Behind each ballast tank of a swimming robot, a round cup 36 mm across and 17 mm deep stands out from the back of a 75 mm ring, 11 mm off the ring's centre. Fill the space round it with something that gives at least 20 mL of lift close to the heavy end: a flat mounting face runs past, 21.5 mm from the cup's centre on the side of the ring's centre, and ends 20.2 mm behind the ring at a plate that slants in toward the cup's axis at 45 degrees; a hose turns off sideways 24.5 mm behind the ring. It is held by 18 mm tape over its back, works in fresh water, and six are needed a year.

Lift here helps to carry the foot's own weight, and closed-cell foam gives it without any sealing. The collar is a disc 55 mm across and 21.5 mm long, which stops 3 mm short of the hose. Less its bore it displaces about 23 mL. The slanting plate sets the length: at 23 mm the rounded rear corner beside the mounting face would run 0.7 mm into it, and at 21.5 mm it clears the plate by 0.3 mm.

The 36 mm bore fits the cup and locates the collar. It sits 3 mm off the disc's centre, away from the mounting face. This leaves 3.5 mm of foam between the cup and the flat that lies along that face, and 6.5 mm on the opposite side. The flat also stops the collar from turning.

It is faced and milled from 25 mm sheet. The bore runs right through, so the fitting in the cup's floor can still be reached. The rear rim is rounded to 3 mm, and the tape bends over it without cutting in.

The model, in CadQuery:

```python
"""Collar.

The origin is the disc's centre, 3 mm from the cup's; +x points to the mounting face, z = 0 lies on the ring's back and +z points away from the ring.
CUP_X, COLLAR_X and COLLAR_FLAT are counted along x from the ring's centre.
"""

import math

import cadquery as cq

CUP_X = -11
CUP_R = 18
COLLAR_D, COLLAR_L, COLLAR_X, COLLAR_FLAT, COLLAR_EDGE = 55, 21.5, -8, 10.5, 3

d = COLLAR_D
flat = COLLAR_FLAT - COLLAR_X
length = COLLAR_L
edge = COLLAR_EDGE
bore_d = 2 * CUP_R
bore_x = CUP_X - COLLAR_X
half_flat = math.sqrt((d / 2) ** 2 - flat**2)

foam = (
    cq.Workplane("XY")
    .moveTo(flat, half_flat)
    .threePointArc((-d / 2, 0), (flat, -half_flat))
    .close()
    .extrude(length)
    .faces(">Z")
    .edges()
    .fillet(edge)
)
bore = cq.Workplane("XY").center(bore_x, 0).circle(bore_d / 2).extrude(length)

result = foam.cut(bore)
```
